This is the link between a welding robot's roll axis and its wrist. Measured from the wrist's centre: the roll reducer's output face is 453 mm behind, with a 104 mm pilot and six M8 on an 84 mm circle. The bend axis runs across. On its right a reducer with a 64 mm body and twelve M3 on 74 mm seats 45 mm out; on its left is a bearing 78 mm outside, from 70 to 80 mm out. The wrist between them reaches 66 mm out on the left, and on the right 34 beside the reducer and 57 ahead of it; it bends ±130°. Two 100 W motors, 40 mm square and 102 long, lie crosswise 252 and 368 mm behind and 56 above, driving belts on both outer sides. Each sits on a slide plate, 79 by 50 mm, with three M4. On the left, in line with the front motor, an idler links two belts: its body is 27 mm, with three M4 on 40 mm, and it shifts 4 mm to tension the front one; the rear motor's slide then tensions the other. The motors' leads come in from below by a socket 226 mm behind and 40 to the left, which needs a 22 mm hole and four M3 on a 24.6 mm square. A 24 mm torch cable runs along the middle. As the wrist bends down, the cable bows about 17 mm down some 300 behind, and 38 up some 120 behind. An elbow overrun puts about 1.3 kN m of bending on the rear face. Dust and spatter; 800 a year.

Motors, belts and cable all want the inside of this link, so it is a hollow A356 casting, light at the end of the arm and sand-cast round one core.

Its front is a fork with a 136 mm gap, which leaves 2 mm beside the wrist. Behind it, a hump holds both motors crosswise above the cable. Upright webs, 60 mm out on the left and 68 on the right, carry them, and the belts run outside the webs, over pockets with flat rims 90 mm out. The outer belts stand proud of those rims, so the covers that close them must be dished. The hump's walls and floor make a box that takes the bending.

The cable's channel runs under that floor and is open below, so the cable can bow. The rear edge of the fork is rounded to 14 mm where the cable crosses it.

Both bend seats are bored in line. The left one is 0.5 mm deeper than its bearing needs, so only the reducer locates the wrist. Two of the M8 screws are reached through holes in the fork's bridge, which are then plugged.

The part in CadQuery (millimetres):

```python
"""Forearm."""

import math
import cadquery as cq

FOREARM_L = 680  # J3 to the wrist centre, along J4
FRONT = (1, 0, 0)
BACK = (-1, 0, 0)
LEFT = (0, 1, 0)
RIGHT = (0, -1, 0)
DOWN = (0, 0, -1)
STOCK = 2.5  # machining stock on the castings
DRAFT = 1.2
LEAD_IN = 0.8  # chamfer at the mouth of a seat
PITCH = {3: 0.5, 4: 0.7}
CLEAR = {6: 6.6, 8: 9}


def at(origin, axis):
    """A place whose z is the axis."""
    return cq.Location(cq.Plane(origin, LEFT if axis[0] else FRONT, axis))


def spun(place, profile):
    """A solid of revolution about the place's z from (diameter, z) corners."""
    outline = cq.Workplane("XZ").polyline([(d / 2, z) for d, z in profile]).close()
    return outline.revolve(360, (0, 0, 0), (0, 1, 0)).val().moved(place)


def seat(place, d, depth):
    """A round seat with its mouth at the place."""
    return spun(place, [(0, 0), (d + 2 * LEAD_IN, 0), (d, -LEAD_IN), (d, -depth), (0, -depth)])


def tapped(places, d, depth):
    """Blind threads that enter at each place, against its z, drilled three pitches deeper."""
    core, deep = d - PITCH[d], depth + 3 * PITCH[d]
    profile = [(0, 0), (d, 0), (d, -depth), (core, -depth), (core, -deep), (0, -deep - 0.3 * core)]
    return cq.Compound.makeCompound([spun(place, profile) for place in places])


def tangents(circles):
    """For each circle (x, y, r) of an anticlockwise outline, the angles at which it is met and left; r < 0 is hollow."""
    leaves = [math.atan2(v - y, u - x) - math.acos((r - s) / math.hypot(u - x, v - y))
              for (x, y, r), (u, v, s) in zip(circles, [*circles[1:], circles[0]])]
    return [(a, a + math.copysign(1, r) * ((b - a) * math.copysign(1, r) % math.tau))
            for a, b, (_, _, r) in zip([leaves[-1], *leaves], leaves, circles)]


def wrap(plane, circles, grow=0):
    """The outline of straights and arcs that run round the circles, offset by grow, on a workplane."""
    arcs = [[(x + (r + grow) * math.cos(t), y + (r + grow) * math.sin(t)) for t in (a, (a + b) / 2, b)]
            for (x, y, r), (a, b) in zip(circles, tangents(circles))]
    outline = plane.moveTo(*arcs[-1][2])
    for start, middle, end in arcs:
        outline = outline.lineTo(*start)
        if math.dist(start, end) > 1e-6:
            outline = outline.threePointArc(middle, end)
    return outline.close()


def corners(*points):
    """The circles that round the corners (x, y, radius) of an anticlockwise polygon."""
    circles = []
    for before, (x, y, r), after in zip([points[-1], *points], points, [*points[1:], points[0]]):
        a, b = (cq.Vector(p[0] - x, p[1] - y, 0).normalized() for p in (before, after))
        centre = cq.Vector(x, y, 0) + (a + b).normalized() * (r / math.sin(a.getAngle(b) / 2))
        circles.append((centre.x, centre.y, math.copysign(r, b.cross(a).z)))
    return circles


def oblong(long, wide, r):
    return cq.Sketch().rect(long, wide).vertices().fillet(r)


# the reducers of J4 and J5
J4_OUT_Z, J4_OUT_D, J4_OUT_PCD, J4_OUT_BOLTS = 24, 104, 84, 6
J5_OD, J5_FLANGE, J5_PCD, J5_BOLTS, J5_BODY = 84, 7, 74, 12, 64
J4_SEAT_X = 203
J5_SEAT_Y = -52
DRIVE_X, J6_MOTOR_X, DRIVE_Z = -252.5, -368.5, 56  # the J5 motor and the idler, the J6 motor
WEB_LEFT, WEB_RIGHT = 60, -68  # the faces that carry them
SIDES = [(1, J6_MOTOR_X, WEB_LEFT), (-1, DRIVE_X, WEB_RIGHT)]

GAUGE_PITCH = 32  # at an axis's zero, a gauge with two pins so far apart drops into a reamed hole in each of its two links


def zero_mark(x, y, z):
    """A hole for the gauge, 5 deep."""
    return spun(at((x, y, z - 3), DOWN), [(0, 0), (4, 0), (4, -8), (0, -9.2)])


SHELL_HOLE = 22
SHELL_PITCH = 24.6
ROLL_MARK_X = 202
SLEEVE_D = 54
SLEEVE_BORE = 50
SEAM_Y = 90
RIM_WALL = 7
FORK_Y, PRONG_Y, BRIDGE_X = 68, 76, -200
SIDE = [(0, 0, 59), (-28, 209, -150), (-249, 38, 60), (-385, 83, 15), (-442, 63, 12), (-442, 24, 12), (-250, -44, -60), (-100, -113, -90)]
SIDE_BOLTS = [(52, -11), (-36, 53), (-258, 92), (-446, 66), (-446, 20), (-278, 22), (-49, -32)]
BEAM = corners((-440, 40, 0), (-440, -55, 0), (-404, -38, 60), (-290, -22, 400), (-70, -22, 0), (-70, 20, 0))
BEAM_PLAN = [(-445, 59), (-300, 73), (-235, 77), (-60, 77)]  # half its width along its length
FOREARM_BACK = J4_SEAT_X - FOREARM_L + J4_OUT_Z - 3
FOREARM_FLANGE_D, FOREARM_FLANGE_X = 152, -436
MOTOR_FLOOR_Z, CHANNEL_Z = 25, 18
MOTOR_PLATE, MOTOR_PLATE_BOLTS = (79, 50, 4), [(-32, 17), (-32, -17), (32, 0)]
IDLER_PCD, IDLER_BODY, IDLER_TRAVEL = 40, 27, 4
SUPPORT_Y = 70
SUPPORT_D = 78
SUPPORT_FLOAT = 0.5
J5_FLANGE_Y = J5_SEAT_Y + J5_FLANGE
BAY_AT, BAY_WINDOW, BAY_COVER = ((DRIVE_X + J6_MOTOR_X) / 2, 0, CHANNEL_Z), (64, 72, 8), (78, 100, 4)  # under the plugs of both motors
BAY_SOCKET_AT, BRIDGE_R = (-226, 40, CHANNEL_Z), 14  # the last rounds the bridge's lower edge for the torch cable
BEND_MARK_Y, BEND_BOSS_D = -60, 104
FIXTURE_XZ = [(-424, 38), (-424, 60), (-310.5, 38), (-310.5, 78)]  # through both webs, under the covers: the casting is screwed down by them


def beam_plan(inset, low, high):
    half = [(x, y - inset, 80 if 0 < k < 3 else 0) for k, (x, y) in enumerate(BEAM_PLAN)]
    outline = corners(*((x, -y, r) for x, y, r in half), *half[::-1])
    return wrap(cq.Workplane("XY", origin=(0, 0, low)), outline).extrude(high - low)


def inside(start, end):
    """The room within the rim, from Y = start to Y = end."""
    return wrap(cq.Workplane("XZ", origin=(0, start, 0)), SIDE, -RIM_WALL).extrude(start - end)


# the outer form
grow = (SEAM_Y + STOCK) * math.tan(math.radians(DRAFT))
form = wrap(cq.Workplane("XZ"), SIDE, grow).extrude(SEAM_Y, taper=DRAFT).mirror("XZ", union=True)
beam = (
    wrap(cq.Workplane("XZ"), BEAM)
    .extrude(SEAM_Y, taper=DRAFT)
    .mirror("XZ", union=True)
    .intersect(beam_plan(0, -80, 80))
)
flange = spun(at((0, 0, 0), FRONT), [
    (0, FOREARM_BACK), (FOREARM_FLANGE_D, FOREARM_BACK), (FOREARM_FLANGE_D, FOREARM_FLANGE_X - 3),
    (FOREARM_FLANGE_D - 14, FOREARM_FLANGE_X + 6), (116, -416), (0, -410)])
form = form.union(beam).union(flange)

# The fork's gap and the channel for the torch cable, which is open below.
gap = (
    cq.Workplane("XZ")
    .moveTo(BRIDGE_X, -80)
    .rect(80 - BRIDGE_X, 195, centered=False)
    .extrude(FORK_Y, taper=DRAFT)
    .faces("<Y").edges("<X").fillet(4)
    .mirror("XZ", union=True)
)
channel = (
    cq.Workplane("XZ")
    .moveTo(FOREARM_FLANGE_X - 5, -95)
    .rect(BRIDGE_X + 20 - FOREARM_FLANGE_X + 5, CHANNEL_Z + 95, centered=False)
    .extrude(SEAM_Y, taper=DRAFT)
    .mirror("XZ", union=True)
    .intersect(beam_plan(9, -100, 80))
    .intersect(cq.Workplane("YZ", origin=(FOREARM_FLANGE_X, 0, 0)).rect(300, 300).extrude(-FOREARM_FLANGE_X))
)
bend_boss = spun(at((0, -FORK_Y - 1, 0), LEFT),
                 [(0, 0), (BEND_BOSS_D + 2, 0), (BEND_BOSS_D - 6, FORK_Y - 35), (0, FORK_Y - 35)])  # boss of the J5 reducer
core = gap.cut(bend_boss).union(channel)

# the room for the motors
hump = (
    cq.Workplane("XZ", origin=((FOREARM_FLANGE_X + BRIDGE_X - 9) / 2, 120, (MOTOR_FLOOR_Z + 120) / 2))
    .placeSketch(oblong(BRIDGE_X - 9 - FOREARM_FLANGE_X, 120 - MOTOR_FLOOR_Z, 3))
    .extrude(240)
)
core = core.union(inside(WEB_LEFT - 8, WEB_RIGHT + 8).intersect(hump))

# the bay's window, with a level seat for its cover
bay = cq.Workplane("XY", origin=BAY_AT)
core = core.union(bay.placeSketch(oblong(*BAY_WINDOW)).extrude(12))
core = core.union(
    cq.Workplane("XY", origin=BAY_AT).placeSketch(oblong(BAY_COVER[0] + 3, BAY_COVER[1] + 4, 5)).extrude(-5)
)
core = core.union(cq.Workplane("XY", origin=BAY_SOCKET_AT).placeSketch(oblong(36, 36, 4)).extrude(-5))

# the bridge's rounded lower edge
bridge_edge = (
    cq.Workplane("XZ", origin=(0, 10, 0))
    .moveTo(BRIDGE_X - BRIDGE_R, CHANNEL_Z - 2)
    .rect(BRIDGE_R + 2, BRIDGE_R + 2, centered=False)
    .extrude(20)
    .cut(cq.Workplane("XZ", origin=(BRIDGE_X - BRIDGE_R, 15, CHANNEL_Z + BRIDGE_R)).circle(BRIDGE_R).extrude(30))
)
core = core.union(bridge_edge)

# the pockets under the side covers
side_bosses = (
    cq.Workplane("XZ", origin=(0, SEAM_Y + STOCK, 0)).pushPoints(SIDE_BOLTS).circle(6).extrude(2 * (SEAM_Y + STOCK))
)
support_boss = cq.Workplane("XZ", origin=(0, SUPPORT_Y + 12, 0)).circle(45).extrude(SUPPORT_Y + 12)
for side, motor_x, web in SIDES:
    out = side * (SEAM_Y + 20)
    pocket = (
        inside(side * PRONG_Y, out)
        .union(inside(web + 2 * side, out).intersect(hump))
        .cut(side_bosses)
        .cut(support_boss)
    )
    opening = (
        cq.Workplane("XZ", origin=(motor_x, web + 4 * side, DRIVE_Z)).placeSketch(oblong(54, 44, 4)).extrude(16 * side)
    )
    core = core.union(pocket).union(opening)

# the bores as cast
core = core.union(cq.Workplane("XZ", origin=(0, SEAM_Y, 0)).circle(72 / 2).extrude(SEAM_Y - FORK_Y + 1))
core = core.union(
    cq.Workplane("XZ", origin=(0, J5_FLANGE_Y - STOCK, 0)).circle(88 / 2).extrude(SEAM_Y + J5_FLANGE_Y - STOCK)
)
core = core.union(cq.Workplane("XZ").circle(58 / 2).extrude(SEAM_Y))
core = core.union(
    cq.Workplane("YZ", origin=(FOREARM_BACK - 25, 0, 0))
    .circle(SLEEVE_BORE / 2)
    .extrude(FOREARM_FLANGE_X - 5 - FOREARM_BACK + 25)
)
core = core.union(
    cq.Workplane("YZ", origin=(FOREARM_BACK, 0, 0))
    .circle(SLEEVE_BORE / 2)
    .extrude(FOREARM_FLANGE_X + 5 - FOREARM_BACK)
    .intersect(
        cq.Workplane("YZ", origin=(FOREARM_BACK, 0, 0))
        .moveTo(-30, -30)
        .rect(60, CHANNEL_Z - 1 + 30, centered=False)
        .extrude(FOREARM_FLANGE_X + 5 - FOREARM_BACK)
    )
)

forearm = form.cut(core)

# both sides: motor seats, cover threads and fixture holes
for side, motor_x, web in SIDES:
    motor = (motor_x, web, DRIVE_Z)
    forearm = (
        forearm
        .cut(cq.Workplane("XZ", origin=motor)
             .placeSketch(oblong(MOTOR_PLATE[0] + 5, MOTOR_PLATE[1] + 4, 6)).extrude(-3 * side))
        .cut(cq.Workplane("XZ", origin=motor).pushPoints(MOTOR_PLATE_BOLTS).circle(4 / 2).extrude(8 * side))
        .cut(tapped([at((x, side * SEAM_Y, z), (0, side, 0)) for x, z in SIDE_BOLTS], 4, 10))
        .cut(cq.Workplane("XZ", origin=(0, web + 3 * side, 0))
             .pushPoints(FIXTURE_XZ).circle(CLEAR[6] / 2).extrude(11 * side))
    )

# left: the idler and the support bearing
idler = (DRIVE_X, WEB_LEFT, DRIVE_Z)
forearm = (
    forearm
    .cut(cq.Workplane("XZ", origin=idler).circle(60 / 2).extrude(-3))
    .cut(cq.Workplane("XZ", origin=idler).circle((IDLER_BODY + IDLER_TRAVEL + 1) / 2).extrude(8))
    .cut(cq.Workplane("XZ", origin=idler).polarArray(IDLER_PCD / 2, 0, 360, 3).circle(4 / 2).extrude(8))
    .cut(seat(at((0, SUPPORT_Y + 12, 0), LEFT), SUPPORT_D + 0.02, 12 + SUPPORT_FLOAT))
)

# right: the J5 reducer
bend = (0, J5_FLANGE_Y, 0)
forearm = (
    forearm
    .cut(cq.Workplane("XZ", origin=bend).circle((J5_OD + 2) / 2).extrude(3))
    .cut(seat(at(bend, RIGHT), J5_BODY, 9))
    .cut(cq.Workplane("XZ", origin=bend)
         .polarArray(J5_PCD / 2, 180 / J5_BOLTS, 360, J5_BOLTS).circle(3 / 2).extrude(-9))
)

# the flange on the J4 reducer's output, and the bridge's holes in line with its upper bolts
bolt_y, bolt_z = (J4_OUT_PCD / 2 * f(math.radians(60)) for f in (math.cos, math.sin))
forearm = (
    forearm
    .cut(seat(at((FOREARM_BACK, 0, 0), BACK), J4_OUT_D, 3))
    .cut(cq.Workplane("YZ", origin=(FOREARM_BACK + 3, 0, 0)).circle((SLEEVE_D + 12) / 2).extrude(3))
    .cut(cq.Workplane("YZ", origin=(FOREARM_BACK + 3, 0, 0))
         .polarArray(J4_OUT_PCD / 2, 0, 360, J4_OUT_BOLTS)
         .circle(CLEAR[8] / 2)
         .extrude(FOREARM_FLANGE_X - FOREARM_BACK - 3))
    .cut(cq.Workplane("YZ", origin=(BRIDGE_X + 1, 0, 0))
         .pushPoints([(bolt_y, bolt_z), (-bolt_y, bolt_z)]).circle(16 / 2).extrude(-10))
)

# underneath: the bay's cover, the torch cable's socket and the zero marks
floor = MOTOR_FLOOR_Z - CHANNEL_Z
socket_x, socket_y, socket_z = BAY_SOCKET_AT
shell_bolts = [at((socket_x + i * SHELL_PITCH / 2, socket_y + j * SHELL_PITCH / 2, socket_z), DOWN)
               for i, j in ((1, 1), (-1, 1), (-1, -1), (1, -1))]
forearm = (
    forearm
    .cut(cq.Workplane("XY", origin=BAY_AT).rarray(56, 86, 2, 2).circle(4 / 2).extrude(floor))
    .cut(cq.Workplane("XY", origin=BAY_SOCKET_AT).circle(SHELL_HOLE / 2).extrude(floor))
    .cut(tapped(shell_bolts, 3, floor + 1.5))
    .cut(zero_mark(0, BEND_MARK_Y, -BEND_BOSS_D / 2))
    .cut(zero_mark(ROLL_MARK_X + GAUGE_PITCH - FOREARM_L, 0, -FOREARM_FLANGE_D / 2))
)

result = forearm
```
